A drone's pod needs a cross wall between its avionics and its battery bay, to hold two lengthwise frames square and support the belly shell. With x from the centreline and z from the shells' seam, the frames are 3 mm thick, at x = ±84 to ±87, each with a 3.2 mm slot open upward from z = 0. At this station the pod is about 236 mm wide, 77 above the seam and 81 below; its shells are 1.2 mm thick, with a second 1.2 mm layer bonded under the back, round a hatch opening that is about 165 mm wide here. A glass tape, 20 mm wide and 0.5 thick, is bonded inside the shells along their seam. Cable bundles pass outside the frames at x = ±100, between z = 0 and 26. The batteries are restrained by other parts, so the wall carries only shape-keeping loads. The air is dry, at up to 45 °C; 200 are needed a year.

The wall is a flat shape with many cut-outs and light loads, so I laser-cut it from 3 mm birch plywood and varnish it.

Two slots, 3.2 mm wide and open at the bottom, run up to z = 0. They meet the frames' upward slots, so the wall drops in from above and each piece locks the other square before any glue sets.

The outline follows the belly shell and leaves a 0.15 mm bond line. Along the back it stands clear of the second layer, and in the middle it passes about 2 mm under the hatch, so the top edge is not bonded there. The ends are cut off upright at x = ±113, about 4 mm short of the shell, which leaves about 3 mm to the seam's tape.

Two 64 x 62 mm windows take out weight. They leave a 14 mm post in the middle and about 13 mm beside each frame slot. Their 12 mm corners avoid sharp notches in the plies.

The cables get upright slots of 32 x 11 mm at x = ±100, from z = -4 to 28. The cables can lie there one above the next.

The part in OpenSCAD (millimetres):

```openscad
// Bay bulkhead. The front wall of the battery bay; it drops over the side frames, slot into slot.
// It is drawn flat: its y is the pod's z, from the shells' seam, and its thickness runs along z.

$fn = 96;

HANDS = [1, -1];  // left, right
BOND = 0.15;
PLY = 3;
SHELL = 1.2;
POD_ROWS = [
    [0, 0, 1040, 78, 82, 1], [26, 18, 1020, 78, 82, 1], [55, 80, 972, 77, 81, 1], [81, 168, 938, 73, 76, 1],
    [102, 262, 920, 69, 65, 0.95], [117, 345, 912, 65, 52, 0.85], [129, 418, 908, 61, 39, 0.7], [141, 478, 905, 57, 28, 0.5],
    [158, 526, 903, 51, 19, 0.3], [188, 560, 901, 44, 12, 0.12], [236, 576, 900, 39, 9, 0], [298, 580, 900, 35, 9, 0],
    [355, 580, 900, 33, 9, 0], for (x = [410, 455, 490, 515, 535, 545]) [x, 580, 900, 32, 9, 0]];
STATIONS = [for (k = [0:20]) pow(sin(4 * k) / sin(84), 2)];  // close at the nose
RIM_INSIDE = 2 * SHELL + BOND;
FRAME_X = 84;
BAY_Y = 352;
TAB_PLAY = 0.2;
LOOM_X = 100;
LOOM_Z = 12;
eps = 0.01;

// Height of the NACA 4412 section at the share t of its chord, as a share of its greatest on that side.
function naca(t, side) =
    let (thick = 0.6 * (0.2969 * sqrt(t) - 0.126 * t - 0.3516 * pow(t, 2) + 0.2843 * pow(t, 3) - 0.1036 * pow(t, 4)),
         camber = t < 0.4 ? 0.25 * (0.8 * t - t * t) : (0.2 + 0.8 * t - t * t) / 9)
    (thick + side * camber) / (side > 0 ? 0.099 : 0.029);

// A point of a row's section; edge is half the thickness of the trailing edge.
function row_point(row, t, side, edge) =
    let (nose = row[1], tail = row[2], back = row[3], belly = row[4], share = row[5],
         oval = 1 - pow(1 - min(pow(t / 0.44, 0.5) * pow((1.004 - t) / 0.564, 0.64), 1), side > 0 ? 1.15 : 1.35),
         height = (side > 0 ? back : belly) * (share * oval + (1 - share) * naca(t, side)))
    [row[0], nose + t * (tail - nose), side * (height + edge * pow(t, 4))];

// The points of row k, moved inward by wall.
function row_line(rows, k, side, edge, wall) = [
    for (t = STATIONS)
        let (across = k > 0 && k < len(rows) - 1
                 ? row_point(rows[k + 1], t, side, edge) - row_point(rows[k - 1], t, side, edge)
                 : [1, 0, 0],
             along = t > 0
                 ? row_point(rows[k], t + 1e-4, side, edge) - row_point(rows[k], t - 1e-4, side, edge)
                 : [0, 0, side],
             inward = cross(along, across) * side)
        row_point(rows[k], t, side, edge) + inward / norm(inward) * wall];

// Length of the chords up to point i.
function chord(p, i) = i == 0 ? 0 : chord(p, i - 1) + norm(p[i] - p[i - 1]);
function chords(p) = [for (i = [0:len(p) - 1]) chord(p, i)];

// Slope at the end point i of the cubic through it and the next three; s is the step into the list.
function end_slope(t, p, i, s) =
    let (j = i + s, k = j + s, l = k + s,
         f1 = (p[j] - p[i]) / (t[j] - t[i]),
         f2 = (p[k] - p[j]) / (t[k] - t[j]),
         f3 = (p[l] - p[k]) / (t[l] - t[k]),
         g1 = (f2 - f1) / (t[k] - t[i]),
         g2 = (f3 - f2) / (t[l] - t[j]),
         h = (g2 - g1) / (t[l] - t[i]))
    f1 + g1 * (t[i] - t[j]) + h * (t[i] - t[j]) * (t[i] - t[k]);

// Slopes that give a cubic spline an even curvature at its points, by n rounds of relaxation.
function slopes(t, p, n = 24) =
    n == 0 ? [for (q = p) 0 * q] :
    let (d = slopes(t, p, n - 1), last = len(p) - 1)
    [for (i = [0:last])
        i == 0 ? end_slope(t, p, 0, 1) :
        i == last ? end_slope(t, p, last, -1) :
        let (h0 = t[i] - t[i - 1], h1 = t[i + 1] - t[i])
        (3 * (h1 / h0 * (p[i] - p[i - 1]) + h0 / h1 * (p[i + 1] - p[i])) - h1 * d[i - 1] - h0 * d[i + 1])
            / (2 * (h0 + h1))];

// A spline through the points p at the parameters t.
function spline(t, p) = [t, p, slopes(t, p)];

// The point at the share u of span i.
function spline_point(c, i, u) =
    let (h = c[0][i + 1] - c[0][i], a = c[1][i], b = c[1][i + 1], da = h * c[2][i], db = h * c[2][i + 1])
    a + u * (da + u * (3 * (b - a) - 2 * da - db + u * (2 * (a - b) + da + db)));

// The point where a spline's coordinate axis reaches value.
function meet(c, axis, value) =
    let (i = max([for (i = [0:len(c[1]) - 2]) if (i == 0 || c[1][i][axis] <= value) i]))
    halve(c, i, axis, value, 0, 1, 32);

function halve(c, i, axis, value, low, high, n) =
    let (u = (low + high) / 2, q = spline_point(c, i, u))
    n == 0 ? q :
    q[axis] < value ? halve(c, i, axis, value, u, high, n - 1) : halve(c, i, axis, value, low, u, n - 1);

// One half of the lofted pod, as splines that run across it, one for each station.
function pod_body(side, wall) =
    let (rows = concat([for (i = [len(POD_ROWS) - 1:-1:1])
                           let (r = POD_ROWS[i]) [-r[0], r[1], r[2], r[3], r[4], r[5]]], POD_ROWS),
         lines = [for (k = [0:len(rows) - 1]) row_line(rows, k, side, SHELL + 0.5, wall)],
         v = chords([for (line = lines) [for (q = line) each q]]))
    [for (j = [0:len(STATIONS) - 1]) spline(v, [for (line = lines) line[j]])];

// The body's section at x, from nose to tail.
function section(body, x) =
    spline([for (j = [0:len(body) - 1]) j], [for (c = body) meet(c, 0, x)]);

// The height to which a plate at x, from y to y + thick, may reach and leave its bond line.
function under_skin(body, side, x, y, thick = PLY, bond = BOND) =
    let (step = 0.01, here = section(body, x), beside = section(body, x + step))
    side * min([for (at = [y, y + thick])
        let (z = meet(here, 1, at)[2],
             slope_x = (meet(beside, 1, at)[2] - z) / step,
             slope_y = (meet(here, 1, at + step)[2] - z) / step)
        side * z - bond * norm([slope_x, slope_y, 1])]);

// A smooth line through the points.
function curve(points, parts = 12) =
    let (c = spline(chords(points), points), last = len(points) - 1)
    [for (i = [0:last - 1]) for (k = [0:parts - 1]) spline_point(c, i, k / parts), points[last]];

// The outline in x, z of a plate across the pod: curves above and below, with blunt ends.
module bulkhead_outline(y, half, roof = SHELL) {
    steps = [for (k = [-10:10]) half * sin(7.5 * k) / sin(75)];
    above = pod_body(1, roof);
    below = pod_body(-1, SHELL);
    top = curve([for (x = steps) [x, under_skin(above, 1, abs(x), y)]]);
    bottom = curve([for (x = steps) [x, under_skin(below, -1, abs(x), y)]]);
    polygon(concat(bottom, [for (i = [len(top) - 1:-1:0]) top[i]]));
}

module rounded_rectangle(width, height, r) {
    offset(r = r) square([width - 2 * r, height - 2 * r], center = true);
}

module upright_slot(length, width) {
    hull()
        for (h = HANDS)
            translate([0, h * (length - width) / 2]) circle(d = width);
}

module bulkhead() {
    linear_extrude(height = PLY)
        difference() {
            bulkhead_outline(BAY_Y, 113, roof = RIM_INSIDE);
            for (h = HANDS) {
                translate([h * (FRAME_X + PLY / 2), -50])
                    square([PLY + TAB_PLAY, 100], center = true);
                translate([h * 39, 24])
                    rounded_rectangle(64, 62, 12);
                translate([h * LOOM_X, LOOM_Z])
                    upright_slot(32, 11);
            }
        }
}

bulkhead();
```
